This is the upper arm of a hand garlic press, from pivot to grip. Positions are for the press shut: pivot at x = 0, z = 10, body underside at z = 0.

- Pin 5.0 mm, between ears 2.35 mm apart.
- Carries a 1.5 mm presser plate, underside at z = 1.2, x = 17.7 to 50.2. Its rear edge turns up to z = 8.5; a 2.15 mm slot runs back from x = 42.9.
- Clears the basket's front wall (up to z = 12.9, back to x = 18.7), its rear tongue (rising at 50° from x = 48.9, z = 1.1) and the body's rear wall (x = 51 to 53, z = 20).
- Behind that wall's inner face a V, 3 mm wide at x = 52.7, can guide it sideways.
- Stops on the body's neck, z = 20, x = 57 to 63.
- Enters a 13.15 × 2.15 mm slot in the grip's cap at x = 62.5, z = 44, axis rising 2°; bore behind, 17 mm.
- 200 N squeeze 48.5 mm behind the cap, occasionally 300 N; 652 N at the presser.
- Dishwasher; 200,000 a year.

All the loads lie in one plane, so a flat plate on edge does the job, blanked in one stroke of a compound die. The ears leave room for 2 mm with 0.35 mm play. The highest nominal stress is at the 13 mm tang root: 200 × 48.45 / (2 × 13² / 6) = 172 MPa, and 258 MPa at 300 N. Annealed 304 would yield, so I take it quarter-hard.

The outline follows the neighbours. A throat at z = 15 passes over the basket's front wall. A leg 20 mm wide goes down to a foot that backs the presser from x = 19. From x = 43 the foot drops 1.5 mm as a tenon, filling the slot flush with the presser's face, and runs on as a spur into the V. An arch up to z = 28 straddles the rear wall, and the heel behind it is the stop.

The tang slants upward over 35 mm, so its last 15 mm back the wall that the hand presses.

CAD program (FreeCAD, mm):

```python
"""Lever."""

import FreeCAD as App
import Part
from FreeCAD import Vector
from math import cos, radians, sin, sqrt, tan

FRAME_H = 20
NOSE_R = FRAME_H / 2
PIVOT_Z = FRAME_H / 2
TUBE_D = 18
TUBE_WALL = 0.5
BORE = TUBE_D - 2 * TUBE_WALL
SPLAY = 2  # each grip leans outward by this angle
UPPER_GRIP = (62.5, 44, SPLAY)
TANG_W = 13  # its slot stays in the flat of the cap
TANG_NECK = 2  # parallel through the cap; then the tang slants outward, no wider than the slot
TANG_L = 35
TOE_L = 15  # the tang's end lies against the wall that the hand presses
TOE_W = 5
ROOT_R = 0.2  # where a tang or tenon leaves its shoulder; it fits in the slot's play
EDGE_R = 1  # other corners of the blanks
LEVER_T = 2
BACK_SLOPE = 39
BACK_RISE = 8.5  # of the back over the upper grip's axis
KNEE_R = 8
THROAT_Z = 15
THROAT_R = 4
LEG_FRONT = 21.5
LEG_REAR = 41.5
ARCH_Z = 28
ARCH_FRONT_R = 7
ARCH_REAR_R = 4
HEEL_X = 53
FOOT_X = 19  # the foot backs the presser from here to its slot
FOOT_H = 2.5
TENON_X = 43  # from here the foot fills the presser's slot, flush with its face
SPUR_ROOT = 48.3  # the tenon runs on as a spur, over the basket's ramp
SPUR_X = 52.7  # it stops the V of the frame's neck, which guides it
BASKET_T = 1.2
FLOOR_Z = -0.5  # the underside stands proud of the frame, for the knife
RAMP_ANGLE = 50  # the floor's rear edge turns up to the frame's wall and leads the basket in
PRESSER_T = 1.5
SKIRT_Z = 8.5
SHUT_GAP = 0.5  # over the floor when the heel lies on the frame's neck
PRESSER_Z = FLOOR_Z + BASKET_T + SHUT_GAP
PIVOT_HOLE = 5.2


def rounded(corners):
    """A face through corners (x, z, radius)."""
    points = [Vector(x, 0, z) for x, z, _ in corners]
    arcs = []
    for i, (_, _, radius) in enumerate(corners):
        point = points[i]
        before = (points[i - 1] - point).normalize()
        after = (points[(i + 1) % len(points)] - point).normalize()
        half = before.getAngle(after) / 2
        setback = radius / tan(half)
        middle = (before + after).normalize() * (radius / sin(half) - radius)
        arcs.append((point + before * setback, point + middle, point + after * setback))
    edges = []
    for i, (start, middle, end) in enumerate(arcs):
        edges.append(Part.LineSegment(arcs[i - 1][2], start).toShape())
        edges.append(Part.Arc(start, middle, end).toShape())
    return Part.Face(Part.Wire(edges))


def on_grip(grip, along, across):
    """x and z of a point that is measured from the front face of a grip."""
    x, z, slope = grip
    a = radians(slope)
    return x + along * cos(a) - across * sin(a), z + along * sin(a) + across * cos(a)


def shoulder(grip, z):
    """x and z of the point at height z in the plane of a grip's front face."""
    return grip[0] - (z - grip[1]) * tan(radians(grip[2])), z


def toe_height(thickness):
    """How far from a grip's axis the edge of a tang meets the bore."""
    return sqrt(BORE**2 - thickness**2) / 2


def tang(grip, thickness):
    """Corners of a tang, from its lower root to its upper one. Its toe lies on the side away from the other grip."""
    w, toe, outward = TANG_W / 2, toe_height(thickness), grip[2] // SPLAY
    corners = [(0, -w, ROOT_R), (TANG_NECK, -w, EDGE_R), (TANG_L, toe - TOE_W, EDGE_R), (TANG_L, toe, EDGE_R), (TANG_L - TOE_L, toe, EDGE_R), (TANG_NECK, w, EDGE_R), (0, w, ROOT_R)]
    return [(*on_grip(grip, along, outward * across), r) for along, across, r in corners[::outward]]


def lever_corners():
    """The lever from the side, anticlockwise from the nose."""
    nose_x = -NOSE_R / tan(radians(BACK_SLOPE / 2))
    top_x, top_z = on_grip(UPPER_GRIP, 0, BACK_RISE)
    back, top = tan(radians(BACK_SLOPE)), tan(radians(SPLAY))
    knee_x = (top_z - top * top_x + back * nose_x) / (back - top)
    sole = PRESSER_Z + PRESSER_T
    instep, spur_z = sole + FOOT_H, PRESSER_Z + (SPUR_X - SPUR_ROOT) * tan(radians(RAMP_ANGLE))
    return [
        (nose_x, 0, NOSE_R), (NOSE_R, 0, NOSE_R - EDGE_R), (NOSE_R, THROAT_Z, THROAT_R), (LEG_FRONT, THROAT_Z, EDGE_R),
        (LEG_FRONT, instep + FOOT_H, EDGE_R), (FOOT_X, instep, EDGE_R), (FOOT_X, sole, EDGE_R),
        (TENON_X, sole, ROOT_R), (TENON_X, PRESSER_Z, ROOT_R), (SPUR_ROOT, PRESSER_Z, EDGE_R),
        (SPUR_X, spur_z, EDGE_R), (SPUR_X, SKIRT_Z, EDGE_R), (LEG_REAR, SKIRT_Z, EDGE_R),
        (LEG_REAR, ARCH_Z, ARCH_FRONT_R), (HEEL_X, ARCH_Z, ARCH_REAR_R), (HEEL_X, FRAME_H, EDGE_R), (*shoulder(UPPER_GRIP, FRAME_H), EDGE_R),
        *tang(UPPER_GRIP, LEVER_T), (top_x, top_z, EDGE_R / 2), (knee_x, back * (knee_x - nose_x), KNEE_R),
    ]


profile = rounded(lever_corners())
profile.translate(Vector(0, -LEVER_T / 2, 0))
pivot = Part.makeCylinder(PIVOT_HOLE / 2, LEVER_T, Vector(0, -LEVER_T / 2, PIVOT_Z), Vector(0, 1, 0))
lever = profile.extrude(Vector(0, LEVER_T, 0)).cut(pivot)

result = lever
Part.show(result)
```
